Needed: the link between a linear-rail carriage and the block that carries one corner of a gantry. Datum: the carriage's centre, x along the rail, y up.

- The carriage's mounting face is vertical and 70 mm high. It has four M8 threads, 45 mm apart along x and 57 mm along y.
- The block is a slotted aluminium section, 190 mm long and 240 mm high, that must lie flat against the link. Its four M8 screws come from the outer side, at x = ±60 and y = ±60, and reach about 12 mm beyond its inner face.
- Covers close both ends of the block, so the link must stay within the 190 mm.
- Load: 4 kN, up or down.
- Room between carriage and block: 12 mm at most.
- Eight a year.

Two bolt patterns on parallel faces call for a flat plate. Mine is S235, 188 × 180 × 10 mm, laser-cut, drilled and powder-coated.

The carriage's screws have to go in first and then disappear, because the block covers them. They sit in 90-degree countersinks on the outer face, which take 4.5 mm of the thickness and leave 5.5 mm under the heads.

The block's screws end in four M8 threads on a 120 mm square. These lie above and below the 70 mm carriage, so the threads can run right through, and the screw tips stand free. Ten millimetres of steel gives each 1.25 diameters of thread. Shared by four screws, 4 kN is 1 kN each.

The length of 188 mm stays 1 mm inside each end of the block, so the covers seat on the block and not on this plate.

CAD program (OpenSCAD, mm):

```openscad
// Hanger. Sits on a carriage and carries its housing; its origin is the rail's height

$fn = 96;
eps = 0.01;

SIDES = [-1, 1];
CLEAR_8 = 9;  // ISO 273 medium
SINK_D = 18;  // countersink for ISO 10642 M8
CELL = 40;
CAR_GRID = [45, 57];
BLOCK_L = 190;
BLOCK_H = 240;
HANGER_T = 10;
HANGER_H = 180;
BLOCK_SCREWS = 120;  // along the block; up it the screws stand 120 apart, in line with the slots

function grid(dx, dy) = [for (sx = SIDES, sy = SIDES) [sx * dx / 2, sy * dy / 2]];

HANGER_TAPS = grid(BLOCK_H - 3 * CELL, BLOCK_SCREWS);

module rounded_rectangle(l, w, r) {
    offset(r = r)
        square([l - 2 * r, w - 2 * r], center = true);
}

module hole(d) {
    translate([0, 0, -eps])
        cylinder(d = d, h = HANGER_T + 2 * eps);
}

// 90 degree countersink, open at the top face
module countersunk_hole(d, sink_d) {
    depth = (sink_d - d) / 2;
    hole(d);
    translate([0, 0, HANGER_T - depth])
        cylinder(r1 = d / 2, r2 = sink_d / 2 + eps, h = depth + eps);
}

module hanger() {
    difference() {
        linear_extrude(HANGER_T)
            rounded_rectangle(BLOCK_L - 2, HANGER_H, 4);
        for (p = grid(CAR_GRID[0], CAR_GRID[1]))
            translate(p) countersunk_hole(CLEAR_8, SINK_D);
        for (p = HANGER_TAPS)
            translate(p) hole(8);
    }
}

hanger();
```
